Air enters each finger bellows of a therapy glove through this fitting, which also ties the bellows' rear end to the hand.

Datum: top of the 2 mm neoprene cloth, below the bellows' axis, which runs 12.5 mm above it. From one side comes the bellows' end, a polyurethane spigot 11.6 mm outside and 7.1 mm long, with a flat 0.5 mm deep along its first 3.4 mm. From the other, on the same axis, comes a silicone hose of 9 mm outside and 5 mm bore, pushed on by hand. The air passage must be at least 2.5 mm wide.

Pressure runs from -60 to +90 kPa with 120 kPa as proof, and the bellows loads the fitting with up to 17 N along its axis. The cloth is sewn, so the fitting has to suit a needle. There are five in a glove: 150,000 a year.

A permanent, airtight joint to polyurethane suggests solvent cement, and rigid PVC takes it well. So the fitting is a moulded PVC cup on a foot.

The cup is 6.7 mm deep and 11.8 mm wide at its mouth, which leaves 0.1 mm a side for cement. The spigot goes 6.6 mm in. Less its flat, the bond covers about 225 mm2, so 17 N means only 0.08 MPa; the 3.2 mm next to the mouth are bonded all round and make the seal. Behind a 1.8 mm floor stands a hose tail with two 6.2 mm teeth, which stretch the 5 mm bore by 24%. The passage tapers from 3.0 to 2.8 mm so that its core pin draws.

The foot is 22.6 mm wide, with two flanges 1.4 mm thick. Four eyes of 1.3 mm let it be tacked on like a button. A tunnel between foot and cup removes a thick lump that would sink as it cools. Cup, tail and tunnel all draw along one axis; two jaws form the teeth, and a slide the eyes.

The model, in FreeCAD:

```python
"""Inlet seat. z = 0 is the middle of the cloth, 1 mm below its top; the hose tail points along x."""

import math
import FreeCAD as App
import Part
from FreeCAD import Vector

LIFT = 13.5  # bellows axis over the middle of the cloth: the lever of the air
NECK_D = 13
SPIGOT_D = 11.6
CLIP_D = 16.6
CLIP_FOOT_W = 22.6
CLIP_FOOT_T = 1.4
EYE_D, EYE_PITCH = 1.3, (3.8, 19.4)  # a foot is tacked on like a button, through four eyes
TUNNEL_W, TUNNEL_FLOOR, TUNNEL_ROOF = 13.4, 1.4, 1.6  # it evens the walls
SEAT_W = 8.5
SEAT_FLOOR = 1.8
DRAFT = 0.6
CLOTH_T = 2
COCK_BORE = 2.8
SLEEVE_BARB = (6.2, 6.5)
BARB_RISE = 0.22


def barb(size, root=0):
    """A hose tail along x, with two teeth; it reaches root behind its shoulder."""
    r, length = size[0] / 2, size[1]
    low = r - BARB_RISE
    points = [(-root, 0), (length, 0), (length, low - 0.05), (0.65 * length, r), (0.65 * length, low), (0.3 * length, r), (0.3 * length, low), (0.3, low), (-0.1, low + 0.3), (-root, low + 0.3), (-root, 0)]
    face = Part.Face(Part.makePolygon([Vector(x, 0, z) for x, z in points]))
    return face.revolve(Vector(0, 0, 0), Vector(1, 0, 0), 360)


def section(x, runs):
    """A closed wire across the x axis, from runs of (y, z) points: two for a line, three for an arc."""
    edges = []
    for run in runs:
        points = [Vector(x, y, z) for y, z in run]
        curve = Part.LineSegment(*points) if len(points) == 2 else Part.Arc(*points)
        edges.append(curve.toShape())
    return Part.Wire(edges)


def tapered(outline, x, height, draft=DRAFT):
    inset = height * math.tan(math.radians(draft))
    return Part.makeLoft([outline(x, 0), outline(x + height, inset)], True, True)


def bore(d, x0, x1):
    """A cored passage along x that is d wide at x1 and narrows toward x0."""
    length = abs(x1 - x0)
    end_r = d / 2 - length * math.tan(math.radians(DRAFT))
    return Part.makeCone(d / 2, end_r, length, Vector(x1, 0, LIFT), Vector(x0 - x1, 0, 0))


def saddle_outline(x, inset):
    """Section of the seat: an arch on a foot with two sewing flanges."""
    foot = CLOTH_T / 2 + inset
    top = CLOTH_T / 2 + CLIP_FOOT_T - inset
    w = CLIP_FOOT_W / 2 - inset
    r = CLIP_D / 2 - inset
    f = 0.3 + inset
    y, z = r + f, top + f  # centre of the fillet
    m = f * math.sqrt(0.5)
    return section(x, [
        [(-w, foot), (w, foot)],
        [(w, foot), (w, top)],
        [(w, top), (y, top)],
        [(y, top), (y - m, z - m), (r, z)],
        [(r, z), (r, LIFT)],
        [(r, LIFT), (0, LIFT + r), (-r, LIFT)],
        [(-r, LIFT), (-r, z)],
        [(-r, z), (-y + m, z - m), (-y, top)],
        [(-y, top), (-w, top)],
        [(-w, top), (-w, foot)],
    ])


def tunnel_outline(x, inset):
    floor = CLOTH_T / 2 + TUNNEL_FLOOR + inset
    w = TUNNEL_W / 2 - inset
    roof = NECK_D / 2 + TUNNEL_ROOF + inset
    f = 0.6 - inset
    # centres of the corner fillets
    y = w - f
    low = floor + f
    high = LIFT - math.sqrt((roof + f) ** 2 - y ** 2)
    m = f * math.sqrt(0.5)
    a = math.atan2(LIFT - high, -y)  # from the upper centre to the bellows axis
    my, mz = y + f * math.cos(a / 2), high + f * math.sin(a / 2)
    ty, tz = y + f * math.cos(a), high + f * math.sin(a)
    return section(x, [
        [(-y, floor), (y, floor)],
        [(y, floor), (y + m, low - m), (w, low)],
        [(w, low), (w, high)],
        [(w, high), (my, mz), (ty, tz)],
        [(ty, tz), (0, LIFT - roof), (-ty, tz)],
        [(-ty, tz), (-my, mz), (-w, high)],
        [(-w, high), (-w, low)],
        [(-w, low), (-y - m, low - m), (-y, floor)],
    ])


def eyes():
    px, py = EYE_PITCH
    return [Part.makeCylinder(EYE_D / 2, CLOTH_T / 2 + CLIP_FOOT_T, Vector(x, y, 0)) for x in (-px / 2, px / 2) for y in (-py / 2, py / 2)]


def seat(d, depth):
    """A cup on a foot, open toward -x."""
    face = -SEAT_W / 2
    height = depth + SEAT_FLOOR
    cup = tapered(saddle_outline, face, height)
    # the far rim, all but the sides and bottom of the foot
    rim = [e for e in cup.Edges if abs(e.CenterOfMass.x - face - height) < 0.01 and e.CenterOfMass.z > CLOTH_T / 2 + CLIP_FOOT_T - 0.2]
    cup = cup.makeFillet(0.6, rim)
    return cup.cut([tapered(tunnel_outline, face, height), *eyes(), bore(d + 0.2, face + depth, face)])


tail = barb(SLEEVE_BARB, root=0.5)
tail.translate(Vector(SEAT_W / 2, 0, LIFT))

cap = seat(SPIGOT_D, SEAT_W - SEAT_FLOOR).fuse(tail).removeSplitter()
cap = cap.cut(bore(COCK_BORE + 0.2, SEAT_W / 2 + SLEEVE_BARB[1], SEAT_W / 2 - SEAT_FLOOR))

result = cap
Part.show(result)
```
